An 11 kg battery pack hangs in a 19 inch rack by one of these at each side; 20,000 a year, ideally one part for both sides. Datum: the rack post's front face, the case's side at its widest, mid-height. The rack screws, up to M6, are 12.55 outboard and 76.2 apart; a 2U panel is at most 88.1 high and the pair spans 482.6, so 21.3 outboard. The case has sunk seats 41.55 above and below the middle, running 24 inboard and back to 87. Each has M4 threads 16.2 inboard, at 14.25 and 67.75 back. The heavier side carries 60 N, acting 111 back. For floor use the same part becomes a foot: it bolts flat to the case's broad face by two M4 threads 53.5 apart, 33 above the floor, and must reach the floor and spread the stance. Indoor, handled often.

The load hangs far behind the post: 60 N x 111 mm = 6.7 N·m, or 87 N at each rack screw. That screw sits about 10 mm outside the web, so the flange bends with 0.9 N·m. Over a 20 mm width of 2 mm steel that is about 70 MPa, which mild steel takes easily.

The ear is stamped from DC01 as a channel round the case's side, with 25 mm legs, and powder coated. Two darts in each bend stiffen it, formed in the same hit. Reliefs keep the bends from tearing where they meet.

It is 87.8 high and clears each seat by 0.35 mm for the coat. The shape is symmetrical about mid-height, so turned over it fits the other side.

The four leg holes are 3.4 mm and countersunk from outside, 90° and 6.8 mm across, for M3 countersunk socket screws, so that the ear keeps within 2U once it is screwed on. In plain holes, M4 button heads would stand 2.2 mm proud of the legs, 43.9 + 2.2 = 46.1 mm from the middle, but 2U of rack (88.9 mm) ends at 44.45, so they would reach 1.65 mm into the next unit's space. The M3 heads are at most 1.9 mm deep, so they sink wholly into the 2 mm leg; M4 countersunk heads, up to 2.5 mm deep, would come through it and press on the threads below.

The case's designer is therefore asked to change the eight threaded inserts under the two ears' legs from M4 to M3, in holes to suit. The inserts stay flush with the seats, so that the leg bears on their brass and the screws cannot draw them out of the plastic. The foot keeps its M4 threads and button heads.

For the foot, two 4.8 mm holes lie in the flange 10 mm from the web's inner face. The legs reach 23 mm the other way from it, which makes the 33 to the floor. The 88 mm length then becomes the outrigger.

The model, in FreeCAD:

```python
"""Rack ear. The right ear: x = 0 is the web's inner face, y = 0 the flange's front face."""

import FreeCAD as App
import Part
from FreeCAD import Vector

SIDES = (-1, 1)
WIDTH = 440
RACK_WIDE, RACK_HOLES, RACK_RISE, RACK_SLOT = 482.6, 465.1, 76.2, (12, 7.5)  # slots for M6, 10-32 or 12-24
EAR_H = 87.8  # a 2U panel is 88.1 at most
EAR_T, EAR_R, EAR_LONG, EAR_LEG, EAR_CORNER_R = 2, 1.5, 88, 25, 2
EAR_X = WIDTH / 2 + 0.3
EAR_OUT = RACK_WIDE / 2 - EAR_X
EAR_BEND = EAR_R + EAR_T
EAR_RELIEF = EAR_BEND + 0.8
EAR_HOLE, EAR_PITCH, EAR_MID = 4.8, 53.5, 43  # the hole is the foot's, for M4
LEG_HOLE, LEG_SINK = 3.4, 6.8  # for M3 countersunk heads, which must not stand proud of 2U
LEG_HOLE_X, FOOT_HOLE_X = -16.5, 10  # from the web's inner face
DART_R, DART_DEEP, FLANGE_DARTS, LEG_DARTS = 1.5, 2.5, 26, 41
TOL = 0.01


def rounded(box, r, where):
    """The box with a fillet on the edges whose centres pass the test."""
    return box.makeFillet(r, [e for e in box.Edges if where(e.CenterOfMass)])


def slot(x, z):
    """A rack slot through the flange, long in x."""
    r = RACK_SLOT[1] / 2
    a = RACK_SLOT[0] / 2 - r
    p1, p2 = Vector(x - a, 0, z - r), Vector(x + a, 0, z - r)
    p3, p4 = Vector(x + a, 0, z + r), Vector(x - a, 0, z + r)
    wire = Part.Wire([
        Part.LineSegment(p1, p2).toShape(),
        Part.Arc(p2, Vector(x + a + r, 0, z), p3).toShape(),
        Part.LineSegment(p3, p4).toShape(),
        Part.Arc(p4, Vector(x - a - r, 0, z), p1).toShape(),
    ])
    return Part.Face(wire).extrude(Vector(0, EAR_T, 0))


def dart(r):
    """A round bar across a bend whose outer corner is the z axis and whose inside is +x, +y."""
    bar = Part.makeCylinder(r, 16, Vector(DART_R - DART_DEEP, 0, -8))
    bar.rotate(Vector(0, 0, 0), Vector(1, 0, 0), 90)
    bar.rotate(Vector(0, 0, 0), Vector(0, 0, 1), 225)  # the seam faces away from the bend
    if r > DART_R:
        bar = bar.common(Part.makeBox(16, 16, 16, Vector(EAR_R, EAR_R, -8)))
    return bar


def dart_places():
    legs = [
        App.Placement(
            Vector(EAR_T, EAR_MID + k * LEG_DARTS / 2, s * EAR_H / 2),
            App.Rotation(Vector(-1, 0, 0), Vector(0, 0, -s), Vector(0, -s, 0), "XYZ"),
        )
        for s in SIDES for k in SIDES
    ]
    return legs + [App.Placement(Vector(0, 0, s * FLANGE_DARTS / 2), App.Rotation()) for s in SIDES]


# web and legs
web = Part.makeBox(EAR_LEG, EAR_LONG - EAR_RELIEF, EAR_H, Vector(EAR_T - EAR_LEG, EAR_RELIEF, -EAR_H / 2))
web = rounded(web, EAR_BEND, lambda c: c.x > EAR_T - TOL and abs(c.z) > 1)
web = rounded(web, EAR_CORNER_R, lambda c: c.x < EAR_T - EAR_LEG + TOL and abs(c.z) < 1)
inside = Part.makeBox(2 * EAR_LEG - EAR_T, 2 * EAR_LONG, EAR_H - 2 * EAR_T,
                      Vector(EAR_T - 2 * EAR_LEG, 0, EAR_T - EAR_H / 2))
web = web.cut(rounded(inside, EAR_R, lambda c: c.x > -TOL and abs(c.z) > 1))

# the bend to the flange, between two reliefs
bend = Part.makeBox(EAR_RELIEF, EAR_RELIEF, EAR_H - 2 * EAR_RELIEF, Vector(0, 0, EAR_RELIEF - EAR_H / 2))
bend = rounded(bend, EAR_BEND, lambda c: c.x < TOL and c.y < TOL)
inside = Part.makeBox(EAR_LEG, EAR_LEG, EAR_H, Vector(EAR_T, EAR_T, -EAR_H / 2))
bend = bend.cut(rounded(inside, EAR_R, lambda c: c.x < EAR_T + TOL and c.y < EAR_T + TOL))

# flange
flange = Part.makeBox(EAR_OUT - EAR_RELIEF, EAR_T, EAR_H, Vector(EAR_RELIEF, 0, -EAR_H / 2))
flange = rounded(flange, EAR_R, lambda c: abs(c.y - EAR_T / 2) < TOL)
for s in SIDES:
    flange = flange.cut(slot(RACK_HOLES / 2 - EAR_X, s * RACK_RISE / 2))
    flange = flange.cut(Part.makeCylinder(EAR_HOLE / 2, EAR_T, Vector(FOOT_HOLE_X, 0, s * EAR_PITCH / 2), Vector(0, 1, 0)))

ear = web.multiFuse([bend, flange]).removeSplitter()
for s in SIDES:
    y = EAR_MID + s * EAR_PITCH / 2
    ear = ear.cut(Part.makeCylinder(LEG_HOLE / 2, 2 * EAR_H, Vector(LEG_HOLE_X, y, -EAR_H)))
    for side in SIDES:  # 90 degree countersinks, from outside
        ear = ear.cut(Part.makeCone(LEG_SINK / 2, LEG_SINK / 2 - EAR_T, EAR_T,
                                    Vector(LEG_HOLE_X, y, side * EAR_H / 2), Vector(0, 0, -side)))

# stiffening darts, two in each bend
places = [p.toMatrix() for p in dart_places()]
ear = ear.multiFuse([dart(DART_R + EAR_T).transformed(m) for m in places]).removeSplitter()
for m in places:
    ear = ear.cut(dart(DART_R).transformed(m))

result = ear.removeSplitter()
Part.show(result)
```
